- Return spring and contact for four keys under two rockers in a toy remote.
- Datum: the circuit board's top face, z 0; x and y from the board's own origin, mm.
- Contact combs on the board at (8.7, 4.3), (0.7, 8.5), (0.7, -2.3) and (-3.3, -10.3), each bridged by a bought carbon pill, 2.4 dia x 0.4.
- Pegs of 1.4 dia, drafted to 1.35 at the tip, pass through at (-4, 3.2) and (8.5, -5.3); posts round them press down at z 0.55.
- Rockers: pivots midway between their two keys, 4.5 from each, tilt ±7°. Plungers of 2.4 dia rest at z 2.55; a keel between them rolls at z 0.6.
- Thumb force: 1 to 2 N.
- Indoors, in children's hands.
- 200,000 a year.

One silicone sheet replaces four switches and four springs. It is pressed over the carbon pills, which bond into it.

The sheet is 0.6 mm thick, so the posts pinch it by 0.05 mm and the keels roll on its face. Two 1.4 mm holes locate it on the pegs.

Each key is a dome 5.4 mm across at its foot, with a 3.0 mm flat top for the plunger. It stands 2.6 mm high, 0.05 mm into the plunger's rest position, which takes up the rattle. A cone about 0.4 mm thick does the flexing, round a solid stub that carries the pill.

The pill hangs 0.35 mm over the board, and 0.30 mm once the plunger rests on the dome. At full tilt the plunger moves 4.5 x sin 7° = 0.55 mm, so the key closes before the rocker reaches its limit, and the last 0.25 mm squeezes the rubber and gives firm contact.

Without a vent, the board would shut the air into each hollow. Closing a key would shrink its 13 mm³ of air by about 3 mm³, which would add about 0.3 N at the plunger, and air that leaked out while the key was held would then slow its return. So each hollow has a vent: a groove in the sheet's underside, 1 mm wide and 0.2 mm deep, straight out to the sheet's edge. It runs toward +x from the key at (8.7, 4.3) and toward -x from the other three, which keeps it clear of the pegs, their posts and the keels.

CAD program (CadQuery, mm):

```python
"""Key mat. ."""

import cadquery as cq

PEG_D = 1.4
DRIVE_ROCKER = dict(at=(4.7, 6.4, -28), lobes=[(6.3, 0, 4.5, 4), (0, 1, 3.8, 2), (-6.3, 0, 4.5, 3), (0, 1, 3.8, 3)], reach=(-4.1, 6.3),
                    dimples=[(6, 0), (-5.6, 0.4)])
STEER_ROCKER = dict(at=(-1.3, -6.3, 63), lobes=[(4.9, 0, 4.5, 1.4), (-4.9, 0, 4.4, 15)], reach=(-5.4, 3.5), dimples=[(-1.8, -0.4)])
PIVOT_Z = 13.3
KEY_SPAN = 4.5
MAT_T, DOME_D, DOME_TOP_D, DOME_H, PILL_D, PILL_T, KEY_GAP = 0.6, 5.4, 3, 2.6, 2.4, 0.4, 0.35
MAT_OUTLINE = [(-6.2, 12.2), (3, 12.2), (12.4, 7), (11.2, -8), (-0.8, -13.8), (-6.8, -13.8)]
VENT_L, VENT_W, VENT_DEEP = 8, 1, 0.2  # from a key's centre to beyond the sheet's edge
REMOTE_PEGS = [(-4, 3.2), (8.5, -5.3)]
ROCKERS = (DRIVE_ROCKER, STEER_ROCKER)


def pivot(rocker):
    x, y, way = rocker["at"]
    return cq.Location((x, y, PIVOT_Z), (0, 0, 1), way)


KEYS = [(pivot(rocker) * cq.Location((side * KEY_SPAN, 0, 0))).toTuple()[0][:2] for rocker in ROCKERS for side in (1, -1)]


def dome():
    """One key's dome: a cone that ends in a short cylinder."""
    return (
        cq.Workplane("XZ")
        .polyline([(0, MAT_T), (DOME_D / 2, MAT_T), (DOME_TOP_D / 2, DOME_H - 0.7), (DOME_TOP_D / 2, DOME_H), (0, DOME_H)])
        .close()
        .revolve(360, (0, 0), (0, 1))
    )


def dome_hollow():
    """The room under one key: a thin cone round the stub that carries the pill."""
    return (
        cq.Workplane("XZ")
        .polyline([(0, 0), (DOME_D / 2 - 0.4, 0), (DOME_D / 2 - 0.4, MAT_T - 0.2), (PILL_D / 2 + 0.1, DOME_H - 1.1), (PILL_D / 2, DOME_H - 1.1),
                   (PILL_D / 2, KEY_GAP + PILL_T), (0, KEY_GAP + PILL_T)])
        .close()
        .revolve(360, (0, 0), (0, 1))
    )


mat = cq.Workplane("XY").polyline(MAT_OUTLINE).close().extrude(MAT_T).edges("|Z").fillet(2)
mat = mat.cut(cq.Workplane("XY").pushPoints(REMOTE_PEGS).circle(PEG_D / 2).extrude(MAT_T))

for x, y in KEYS:
    mat = mat.union(dome().translate((x, y, 0)))
for x, y in KEYS:
    mat = mat.cut(dome_hollow().translate((x, y, 0)))

# Vents let the air out of the hollows, clear of the pegs and the rockers' keels
for (x, y), side in zip(KEYS, (1, -1, -1, -1)):
    vent = cq.Workplane("XY").box(VENT_L, VENT_W, VENT_DEEP, centered=(True, True, False))
    mat = mat.cut(vent.translate((x + side * VENT_L / 2, y, 0)))

result = mat
```
